Between a robot's round wrist plate and its thin wafer blade, this part gives the blade a firm seat beyond the plate's edge. From the wrist's axis, with x along the blade: the plate has a 33 mm radius, M3 threads at (25, ±12), 3 mm dowel holes at (20.5, 7.5) and (28.5, -7.5), and a 2.5 mm vacuum port at (24, 0). Adjusting screws at (12.5, ±12.5) and (7.2, ±19.7) must stay within reach of a key. The blade is 36 mm wide and has the same holes, and two more for M3 at (41, ±12). The wafer's edge begins at x = 52. The load is 20 N at x = 152, and vacuum must pass without a leak. Plan for 150 a year in a clean room.

The holder spans x = 16 to 47 and is 40 mm wide. Its rear edge leaves the adjusting screws free, and its front ends 5 mm before the wafer. That shortens the blade's free length to 105 mm.

It is milled from 6061 and anodised, 5 mm thick. At the plate's edge 20 N x 119 mm = 2.4 N m gives 14 MPa, even without the blade's help. The thickness also has room for an O-ring seat in each face: two of 1.15 mm leave 2.7 mm between them. A 1.5 mm cord is squeezed by 23 % there.

The rear screws pass through 3.4 mm holes into the plate. The front ones lie beyond the plate, so the holder itself is threaded for them. Two dowels are pressed into the holder and locate plate and blade. They stand unevenly about the centre line, so the blade fits one way up only.

The part in CadQuery (millimetres):

```python
"""Blade holder."""

import cadquery as cq

CLEAR = {2: 2.4, 3: 3.4, 4: 4.5, 5: 5.5, 6: 6.6, 8: 9}
ARM_DOWEL = 3
ARM_DOWEL_TIGHT = ARM_DOWEL - 0.03
HOLDER_X = (16, 47)
HOLDER_W = 40
HOLDER_T = 5
DUCT_X = 24
DUCT_D = 2.5
CLAMP_REAR, CLAMP_FRONT = [(25, y) for y in (-12, 12)], [(41, y) for y in (-12, 12)]
BLADE_DOWELS = [(20.5, 7.5), (28.5, -7.5)]

FACE_SEAT = (6.5, 1.15)

holder = (
    cq.Workplane("XY")
    .center(sum(HOLDER_X) / 2, 0)
    .rect(HOLDER_X[1] - HOLDER_X[0], HOLDER_W)
    .extrude(HOLDER_T)
    .edges("|Z")
    .fillet(4)
)

holder = (
    holder.faces(">Z")
    .workplane(origin=(0, 0, HOLDER_T))
    .pushPoints(CLAMP_REAR)
    .hole(CLEAR[3])
    .pushPoints(CLAMP_FRONT)
    .hole(3)
    .pushPoints(BLADE_DOWELS)
    .hole(ARM_DOWEL_TIGHT)
    .pushPoints([(DUCT_X, 0)])
    .cboreHole(DUCT_D, *FACE_SEAT)
)

holder = holder.faces("<Z").workplane(origin=(DUCT_X, 0, 0)).hole(*FACE_SEAT)

result = holder
```
